- Carries hot refrigerant twice through a finned condenser and passes its heat to the fins. Twelve per machine, 12,000 a year.
- Datum: the fin pack's middle. The fins fill 76.6 mm to each side. End plates stand outside them, with outer faces at ±79.2 mm.
- Holes are 25.4 mm apart. The fin collars are 8.1 mm in bore, the end plates' holes 8.15 mm.
- It is pushed in from the left through all 86 fins, and must then sit tight in their collars.
- At the right, bends of 6.35 mm tube are silver-brazed into its mouths with a lap of 6 mm.
- At the left there is room out to 105 mm.
- 25 bar, at which the refrigerant condenses at 70 °C; the gas comes in hotter from the compressor.

Bending one tube double leaves nothing to braze at the left end, which halves the joints compared with straight tubes. Soft copper bends to the 12.7 mm radius that the hole spacing sets, conducts well and brazes easily.

The tube starts at 7.94 mm with a 0.89 mm wall, so it slides through the 8.1 mm collars. Once it is laced, a bullet opens the legs to 8.2 mm, which stretches the collars by 0.1 mm and wedges the legs in the end plates. Legs of 8.1 mm would only just fill the collars: with no interference they would neither grip the fins nor pass their heat on well.

The same stroke sizes the bore to 6.49 mm, which gives the 6.35 mm bends 0.14 mm of play, a good brazing gap. From a 0.8 mm wall the bore would come to 6.66 mm, and 0.31 mm of play is too wide for the filler.

The legs are 165.2 mm long. Their mouths stand 4 mm outside the right plate, where a torch reaches them, and are flared for the last millimetre to guide the bend and hold the filler. The bend starts 2.8 mm outside the left plate and stays unexpanded.

At 25 bar the flared mouth sees 2.5 × 9.0 / (2 × 0.855) = 13 MPa, under half of what annealed copper may carry.

The model, in OpenSCAD:

```openscad
// Hairpin. As it is after lacing: the legs expanded into the fins, and their mouths flared for the return bends.
// The origin is midway between the mouths, 83.21 mm to the right of the fin pack's middle; Z runs left, toward the bend.

$fn = 96;
eps = 0.01;

PANEL_T = 1.21;
COIL_TUBE = 7.938;
FIN_X = 78;
TUBE_PITCH = 25.4;
PLATE_X = FIN_X + PANEL_T;
TUBE_END = PLATE_X + 4;
HAIRPIN_X = -82;
// laced with play, then sized by the expander
HAIRPIN_WALL = 0.89;
EXPANDED_D = 8.2;  // stretches the fins' 8.1 collars, to grip them
EXPANDED_BORE = 6.49;
FLARE = 0.4;

module pair(u) {
    for (x = [-u, u])
        translate([x, 0, 0]) children();
}

module pipe_section(d, bore) {
    difference() {
        circle(d = d);
        circle(d = bore);
    }
}

module u_tube(d, leg, wall) {
    r = TUBE_PITCH / 2;
    pair(r)
        linear_extrude(leg) pipe_section(d, d - 2 * wall);
    translate([0, 0, leg])
        rotate([90, 0, 0])
            rotate_extrude(angle = 180)
                translate([r, 0]) pipe_section(d, d - 2 * wall);
}

module hairpin_blank() {
    u_tube(COIL_TUBE, TUBE_END - HAIRPIN_X, HAIRPIN_WALL);
}

r = EXPANDED_D / 2;
bore = EXPANDED_BORE / 2;
stock = COIL_TUBE / 2;
end = TUBE_END + PLATE_X;

union() {
    difference() {
        hairpin_blank();
        pair(TUBE_PITCH / 2)
            translate([0, 0, -eps]) cylinder(d = EXPANDED_D, h = end + eps);
    }
    pair(TUBE_PITCH / 2)
        rotate_extrude()
            polygon([
                [bore + FLARE, 0], [r + FLARE, 0], [r, 1], [r, end],
                [stock - 0.1, end + 1], [bore, end + 1], [bore, 1]
            ]);
}
```
